- Two per robot, 600 a year: each ends the elbow's travel on one side by catching a metal dog.
- Datum: the centre of a round pocket, R12.2, on the floor of a track in the elbow; an M4 thread, 9 deep, lies at that centre.
- The dog's face arrives square to the buffer, 22 mm from the datum. It is 24 wide over its R3.5 edges and stops 1.5 above the floor. Its edge next to the floor, on the hinge's side, is bevelled by about 6 × 3.4.
- The track is as wide as the pocket, 24.4, up to about 7 past the datum, and widens to 28 at 14. A moving cheek passes 13.5 above the floor. Toward the dog the track runs out: 10 to 12 past the datum its outer wall ends, and its inner one is at most 6 high from there on.
- Steady push: 3.5 kN. Impact: about 17.5 J from the moving arm, with the drive's inertia and the arm's weight on top.
- It must spring back after a hit. Oil mist and coolant are possible.

The buffer must carry 3.5 kN steadily and still give way in an impact. Over the dog's full 24 × 10.5 mm, less its bevel, that is 14.5 MPa, and more until its rounded edges have sunk in. That is too much for soft rubber, so it is hard polyurethane, 55 Shore D. At 600 a year it is milled from plate, without a mould.

It is 24 mm wide and 12 mm high. That leaves 1.5 mm under the cheek. The rear half, up to about 11 mm past the heel's centre, lies between walls, with only 0.2 mm at each side for most of its length. The front half is open at its outer side, so it can bulge there when squeezed. But polyurethane keeps its volume: in the pocket its section can grow from 288 to 329 mm² at most, and the rear half is full once it is 13% shorter. Shortened by about a third over its whole length, the buffer should take 28 J. The front half's share of that is 14 J, and the rear half adds only 2 to 5 J before it is full: 16 to 19 J together. The arm alone brings 17.5 J, so little or nothing may be left for the drive and the weight; the nose is then squeezed further, and the force climbs steeply. A drop test has to show whether the nose gives enough room, and whether the rest covers the drive and the weight.

The heel is a half circle of R12 that seats in the round pocket, so the push goes into the pocket's wall and not into the screw. The M4 only holds the piece down. Its head is sunk 4.5 mm in a 7.5 mm counterbore, below the passing cheek. The nose is flat, with 1 mm corner radii.

The model, in CadQuery:

```python
"""Elbow buffer."""

import cadquery as cq

CLEAR = {3: 3.4, 4: 4.5, 5: 5.5, 6: 6.6, 8: 9, 10: 11}
# the dog's place on the upper arm and its section; the track's width and floor; the buffer's length from its heel's centre to its nose, width and height
ARM_STOPS = {
    "J2": dict(r=63.5, angle=-90, wide=18, thick=22, track=27, floor=-24, buffer=(27, 20, 32)),
    "J3": dict(r=83, angle=180, wide=24, thick=16, track=28, floor=-46, buffer=(22, 24, 12)),
}
HEEL_HEAD = 7.5
HEEL_SINK = 4.5


def buffer_face(joint):
    """Its round heel lies about the origin, and its nose looks toward +X."""
    long, wide, _ = ARM_STOPS[joint]["buffer"]
    return (
        cq.Workplane("XY")
        .moveTo(0, wide / 2)
        .threePointArc((-wide / 2, 0), (0, -wide / 2))
        .lineTo(long - 1, -wide / 2)
        .tangentArcPoint((long, 1 - wide / 2), relative=False)
        .lineTo(long, wide / 2 - 1)
        .tangentArcPoint((long - 1, wide / 2), relative=False)
        .close()
    )


joint = "J3"

high = ARM_STOPS[joint]["buffer"][2]
buffer = (
    buffer_face(joint)
    .extrude(high)
    .faces(">Z")
    .workplane(origin=(0, 0, high))
    .cboreHole(CLEAR[4], HEEL_HEAD, HEEL_SINK)
)

result = buffer
```
